Wire must never touch iron in our servo motor's stator, which is fed from a 560 V link. This part lines one slot.

Distances run outward from the motor's axis along the slot's centreline. The mouth is 3 mm wide and ends at 38. The undersides of the pole shoes run from there to a width of 9.2 at 39.35. Straight flanks then widen to 18.1 at a flat bottom at 56. Corners are rounded to 0.6, and the core is 216 long.

Round wire, 1.57 over its enamel, is fed in through the mouth. Afterwards a wedge 8.4 wide is pushed in lengthwise behind the shoes, and varnish must soak in everywhere. Keep at least 2.5 mm of surface path from wire to iron at the core's ends. The insulation is class F. Twelve slots a motor make 24,000 a year.

A thin film bent to the slot's shape wastes the least copper room. I take class F polyester laminate, 0.25 thick, die-cut flat and folded hot.

It covers the bottom and both flanks, then folds in under the pole shoes as two lips. Without them a loose wire could touch the bare shoes until the wedge is in. After that it's too thick to slip past the wedge's edge, but would still lie less than 1 mm from bare iron there. The lips stop 0.3 short of the mouth, so they don't catch the wire on its way in. The wedge, at 8.4 wide, overlaps both lips and shuts the last gap.

The liner is 222 long and stands 3 mm out of the core at each end, which gives the surface path with some to spare. Its four folds follow the slot's corners, with 0.6 outside and 0.35 inside. It is drawn 0.03 off the iron all round, the film that the varnish fills and bonds.

CAD program (OpenSCAD, mm):

```openscad
// Slot liner.

$fn = 96;

STACK_LENGTH = 216;
TEETH = 12;
TOOTH = 11.5;
SLOT_BOTTOM = 56;
SLOT_R = 0.6;
SLOT_MOUTH = 3;
SHOE_TIP = 38;
SHOE_ROOT = 39.2;
LINER = 0.25;  // the liner's lips end just short of the slot's mouth
LINER_SHORT = 0.3;
LINER_OVERHANG = 3;
RESIN_FILM = 0.03;
COIL_STRAIGHT = STACK_LENGTH + 2 * LINER_OVERHANG;
HALF_PITCH = 180 / TEETH;

function unit(v) = v / norm(v);
function reversed(points) = [for (i = [len(points) - 1 : -1 : 0]) points[i]];

// A point given along and across a tooth, as seen from the middle of the slot that follows it.
function beside_tooth(along, across) = [
    along * cos(HALF_PITCH) + across * sin(HALF_PITCH),
    along * sin(HALF_PITCH) - across * cos(HALF_PITCH)
];

// A whole outline from the corners of its half at +y.
function mirrored(corners) = concat([for (c = corners) [c[0], -c[1]]], reversed(corners));

// One flank of a slot, from so far along the tooth to the flat bottom.
function slot_corners(start, inset = 0) =
    let (across = TOOTH / 2 + inset)
    [
        beside_tooth(start, across),
        beside_tooth((SLOT_BOTTOM - inset - across * sin(HALF_PITCH)) / cos(HALF_PITCH), across)
    ];

// One half of the liner, so far off the iron: along the shoe's underside, then along the flank to the slot's bottom.
function liner_corners(inset) =
    let (
        tip = [SHOE_TIP, SLOT_MOUTH / 2],
        shoe = unit(slot_corners(SHOE_ROOT)[0] - tip),
        lip = tip + shoe * LINER_SHORT + [shoe[1], -shoe[0]] * inset,
        fold = atan2(shoe[1], shoe[0]) - HALF_PITCH
    )
    concat([lip], slot_corners(SHOE_ROOT + inset * tan(fold / 2), inset));

// The arc that rounds corner p of a counterclockwise path from a to b.
function corner_arc(a, p, b, r) =
    let (
        u = unit(a - p),
        v = unit(b - p),
        half = acos(u * v) / 2,
        centre = p + unit(u + v) * r / sin(half),
        start = atan2(-u[1], -u[0]) - 90,
        turn = 180 - 2 * half,
        steps = ceil($fn * turn / 360)
    )
    [for (i = [0 : steps])
        let (angle = start + turn * i / steps)
        centre + r * [cos(angle), sin(angle)]];

// An open path with all but its two ends rounded.
function rounded(path, r) = concat(
    [path[0]],
    [for (i = [1 : len(path) - 2]) each corner_arc(path[i - 1], path[i], path[i + 1], r)],
    [path[len(path) - 1]]
);

module film() {
    outside = mirrored(liner_corners(RESIN_FILM));
    inside = mirrored(liner_corners(RESIN_FILM + LINER));
    polygon(concat(rounded(outside, SLOT_R), reversed(rounded(inside, SLOT_R - LINER))));
}

translate([0, 0, -COIL_STRAIGHT])
    linear_extrude(height = COIL_STRAIGHT)
        film();
```
